- Job: carry the right rear arm of a folding quadcopter on its hinge shaft, and let it swing 128.9° forward from open.
- Datum: fold axis z, up from the flat shoulder it stands on; x outboard, y rearward.
- Above it, the cover's shaft socket begins at z = 9.6. The cover's outer edge also crosses over the root, at z = 9.2 where it is lowest.
- Shaft: 2.96 mm across below z = 2.4; collar 3.8 mm from there to 8.4; oblong head 4 x 6 from 7.7 to 8.9, its long side 25.5° outboard of y. A spring pulls the shaft down with up to 53 N, and the root must turn with it.
- Open stop: the hull's flank, about 5.8 mm inboard of the axis.
- Arm: oval bore 9.2 x 7.2, centred at (14.5, 13.2, 7.0), heading 44.5° rearward of x and rising 8°. Its wide axis is banked about 22°, the rear edge up.
- Leads of 1.75 and 0.8 mm enter from the front, near the axis, and go on into the arm.
- Rotor thrust: 1.6 N upward, 70 mm from the axis.
- Yearly need: 60,000.

Leads and shaft want the same place, so I fork the root. Two ears, 10.2 mm across and about 2.4 mm thick, hold the shaft, and the leads pass through the 4.1 mm slot between them. Thrust gives 1.6 x 70 = 112 N mm, which the ears take as a couple of about 17 N.

A 53 N pull on the shaft's head would close the fork. The lower bore is therefore only 3.1 mm, and the 3.8 mm collar lands on the lower ear; the upper bore lets the collar through. A recess 1.4 mm deep in the top ear takes the oblong head and turns the shaft with the arm.

A small heel on the inboard side meets the hull's flank when the arm is open. Outboard, the body rises into the arm's oval and ends in a hollow spigot 5 mm long for bonding.

It is injection moulded in PA6-GF30, which is stiff enough for ears this thin.

CAD program (CadQuery, mm):

```python
"""Right rear root, drawn where it stands in the aircraft: y rearward, z up from the belly, outboard toward -x.

The brief's datum lies at (-32.3, 96.5, 21.3), and its z axis leans 6 degrees rearward.
"""

import math
import cadquery as cq

REAR_HINGE, REAR_LEAN, REAR_FOLD = (32.3, 96.5, 21.3), 6, 128.9  # on top of the lower shoulder
REAR_SEAM = (46.8, 110.4, 26.9)  # where the arm meets its root
REAR_MOTOR, REAR_CANT = (81.9, 145.6, 35.4), (12, 14)  # top of the motor's cup; lean forward and outward
REAR_TUBE = (5.4, 4.4, 3, 4.8, -1.7)  # half width, half height, fullness; where it points: under the cup's rim, and aside
ARM_WALL, SPIGOT = 0.8, 5
EAR_D, FORK_H, FORK_SLOT, SCALLOP = 10.2, 8.9, (2.4, 6.5), (6, 15)  # the scallop on the rear root: its middle and its diameter
SHAFT_HEAD = (4, 6)
SHAFT_COLLAR = 3.8
CAM_BORE = 3.1
REAR_CAM_TURN = (REAR_FOLD - 180) / 2  # of the rear shaft


def tan(angle):
    return math.tan(math.radians(angle))


def polar(radius, angle):
    return radius * math.cos(math.radians(angle)), radius * math.sin(math.radians(angle))


def box(x0, x1, y0, y1, r=0.0):
    """Corners of a rectangle, rounded by r."""
    return [(x0, y0, r), (x1, y0, r), (x1, y1, r), (x0, y1, r)]


def outline(corners, z, inset):
    """A closed wire, counterclockwise through corners (x, y, radius), moved inward by inset."""
    spots = [cq.Vector(x, y, z) for x, y, _ in corners]
    runs = []
    for k, (spot, corner) in enumerate(zip(spots, corners)):
        come = (spot - spots[k - 1]).normalized()
        go = (spots[(k + 1) % len(spots)] - spot).normalized()
        left = cq.Vector(0, 0, 1).cross(come + go) * (1 / (1 + come.dot(go)))
        spot = spot + left * inset
        radius = corner[2] - inset if corner[2] else 0
        reach = radius * math.sqrt(max(left.Length**2 - 1, 0))
        middle = spot + left.normalized() * (radius * (left.Length - 1))
        runs.append((spot - come * reach, middle, spot + go * reach))
    edges = []
    for (a, m, b), (c, _, _) in zip(runs, runs[1:] + runs[:1]):
        if (b - a).Length > 1e-6:
            edges.append(cq.Edge.makeThreePointArc(a, m, b))
        edges.append(cq.Edge.makeLine(b, c))
    return cq.Wire.assembleEdges(edges)


def prism(at, corners, z0, z1, draft, inset=0.0):
    """An outline drawn from z0 to z1; it narrows on the way by the draft angle."""
    ends = [outline(corners, z0, inset), outline(corners, z1, inset + abs(z1 - z0) * tan(draft))]
    return cq.Solid.makeLoft(ends, True).moved(at.location)


def between(rows, t):
    """The row at t, on curves that pass through the given rows and never overshoot them."""
    rates = [[(v - u) / (b[0] - a[0]) for u, v in zip(a, b)] for a, b in zip(rows, rows[1:])]
    slopes = [rates[0], *([2 * p * q / (p + q) if p * q > 0 else 0 for p, q in zip(a, b)] for a, b in zip(rates, rates[1:])), rates[-1]]
    k = max(i for i, row in enumerate(rows[:-1]) if row[0] <= t)
    h = rows[k + 1][0] - rows[k][0]
    s = (t - rows[k][0]) / h
    return [(1 + 2 * s) * (1 - s) ** 2 * a + s * (1 - s) ** 2 * h * p + s * s * (3 - 2 * s) * b + s * s * (s - 1) * h * q
            for a, b, p, q in zip(rows[k], rows[k + 1], slopes[k], slopes[k + 1])]


def stations(rows, parts):
    """The rows, with more laid in between them."""
    return [between(rows, a[0] + (b[0] - a[0]) * k / parts) for a, b in zip(rows, rows[1:]) for k in range(parts)] + [list(rows[-1])]


def spaced(line, count):
    """count + 1 points at even steps along a run of points."""
    run = [0]
    for a, b in zip(line, line[1:]):
        run.append(run[-1] + (b - a).Length)
    points, i = [line[0]], 0
    for k in range(1, count):
        s = run[-1] * k / count
        while run[i + 1] <= s:
            i += 1
        points.append(line[i] + (line[i + 1] - line[i]) * ((s - run[i]) / (run[i + 1] - run[i])))
    return points + [line[-1]]


def ring(a, b, n, count=24):
    """Points round an oval of half-axes a and b; n is 2 for an ellipse and more for a fuller shape."""
    fine = []
    for k in range(721):
        x, y = (size * math.copysign(abs(v) ** (2 / n), v) for size, v in zip((a, b), polar(1, k / 2)))
        fine.append(cq.Vector(x, y, 0))
    return spaced(fine, count)[:-1]


def skin(grid, ruled=False):
    """A solid through sections of points."""
    return cq.Solid.makeLoft(
        [cq.Wire.assembleEdges([cq.Edge.makeSpline(row, periodic=True, parameters=list(range(len(row) + 1)))]) for row in grid],
        ruled,
    )


def motor_frame(at, cant, seam):
    """z is the rotor's axis and x runs outward along the arm."""
    up = cq.Vector(tan(cant[1]), -tan(cant[0]), 1).normalized()
    out = cq.Vector(at) - cq.Vector(seam)
    return cq.Plane(at, out - up * out.dot(up), up)


def fork_frame():
    """z is the rear hinge's axis and x runs toward the arm."""
    seam = REAR_AT.toLocalCoords(cq.Vector(REAR_SEAM))
    return cq.Plane(REAR_HINGE, REAR_AT.xDir * seam.x + REAR_AT.yDir * seam.y, REAR_AT.zDir)


REAR_AT = cq.Plane(REAR_HINGE, (1, 0, 0), (0, *polar(1, 90 - REAR_LEAN)))  # z is the axis
REAR_ARM_AT = motor_frame(REAR_MOTOR, REAR_CANT, REAR_SEAM)
FORK_AT = fork_frame()
FORK_FRONT = cq.Plane(REAR_HINGE, FORK_AT.xDir, FORK_AT.yDir * -1)  # sketches in (x, z), drawn toward the nose
FORK_SIDE = cq.Plane(REAR_HINGE, FORK_AT.yDir, FORK_AT.xDir)  # sketches in (y, z), drawn along x


def oval(at, x, half, top, bottom, mid, n, y=0.0):
    """A section across an arm; its widest line lies at mid."""
    high = (top - bottom) / 2
    return [at.toWorldCoords(cq.Vector(x, y + p.x, mid + p.y * ((top - mid) if p.y > 0 else (mid - bottom)) / high))
            for p in ring(half, high, n)]


def tube_section(run, inset=0.0, taper=0.009):
    """The tube's section at run from its seam."""
    half, high, n, drop, aside = REAR_TUBE
    seam = REAR_ARM_AT.toLocalCoords(cq.Vector(REAR_SEAM))
    x, less = seam.x + run, inset + taper * run
    mid = -drop + (seam.z + drop) * x / seam.x
    return oval(REAR_ARM_AT, x, half - less, mid + high - less, mid - high + less, mid, n, aside * (1 - x / seam.x))


def rear_root_grid():
    """Sections that rise from between the shoulders to the arm's tube."""
    seam = tube_section(0)
    rows = stations([
        (0, 4.7, 8.7, 0.3, 4.5, 5),
        (5, 4.9, 8.7, 0.4, 4.5, 4.5),
        (10.5, 5.2, 8.8, 1.1, 5, 3.8),
        (15, 5.4, 10.5, 2.2, 6.4, 3.2),
        (19.5, 5.4, 11.9, 3.1, 7.5, 3),
    ], 2)
    grid = [oval(FORK_AT, *row) for row in rows]
    return [[p + (b - a) * max(k / (len(grid) - 1) * 2 - 1, 0) ** 2 for p, a, b in zip(row, grid[-1], seam)] for k, row in enumerate(grid)]


low, high = FORK_SLOT

spigot = skin([tube_section(run, ARM_WALL + 0.04) for run in (-0.5, SPIGOT)], ruled=True)

ear = (
    cq.Workplane(REAR_AT)
    .workplane(offset=0.05)
    .circle(EAR_D / 2)
    .extrude(FORK_H - 0.05)
    .edges("%CIRCLE")
    .fillet(0.4)
)

# the heel that stops on the hull
heel = (
    cq.Workplane(REAR_AT)
    .workplane(offset=0.4)
    .placeSketch(
        cq.Sketch()
        .polygon([(-5.7, 4.4), (-5.7, 6.2), (-0.5, 4.5), (-3.5, 0.5), (-5.7, 4.4)])
        .vertices("<X")
        .fillet(0.3)
    )
    .extrude(low + 0.3 - 0.4)
)

# Open all round the shaft, and further out only toward the front, where the leads lie.
lead_slot = prism(
    FORK_FRONT,
    [(-10, low, 0), (7, low, 0), (15.5, 4.6, 0.8), (15.5, 8.2, 0.8), (10, high, 0), (-10, high, 0)],
    25, -3.6, 0.5, -0.2,
)
shaft_slot = prism(FORK_FRONT, box(-10, 5, low, high), 25, -9, 0.5, -0.2)

rear_root_bore = prism(FORK_SIDE, box(-2.6, 2.6, 5.7, 9, 1), 14.6, 40, -0.5)

cam_bore = cq.Workplane(REAR_AT).workplane(offset=-1).circle(CAM_BORE / 2).extrude(11)

scallop_h = 14 - (FORK_H + 0.1)
scallop = cq.Solid.makeCone(
    SCALLOP[1] / 2,
    SCALLOP[1] / 2 + scallop_h * tan(35),
    scallop_h,
    cq.Vector(SCALLOP[0], 0, FORK_H + 0.1),
    cq.Vector(0, 0, 1),
).moved(FORK_AT.location)

collar = (
    cq.Workplane(REAR_AT)
    .workplane(offset=low + 1)
    .circle((SHAFT_COLLAR + 0.12) / 2)
    .extrude(10 - (low + 1))
)

shaft_head = (
    cq.Workplane(REAR_AT)
    .workplane(offset=FORK_H - 1.4)
    .placeSketch(
        cq.Sketch()
        .rect(SHAFT_HEAD[0] + 0.1, SHAFT_HEAD[1] + 0.1, angle=REAR_CAM_TURN)
        .vertices()
        .fillet(0.2)
    )
    .extrude(10 - (FORK_H - 1.4))
)

left_rear_root = (
    cq.Workplane(obj=skin(rear_root_grid()))
    .union(spigot, clean=False)
    .union(ear, clean=False)
    .union(heel, clean=False)
    .cut(lead_slot, clean=False)
    .cut(shaft_slot, clean=False)
    .cut(rear_root_bore, clean=False)
    .cut(cam_bore, clean=False)
    .cut(scallop, clean=False)
    .cut(collar, clean=False)
    .cut(shaft_head, clean=False)
)

result = left_rear_root.mirror("YZ")
```
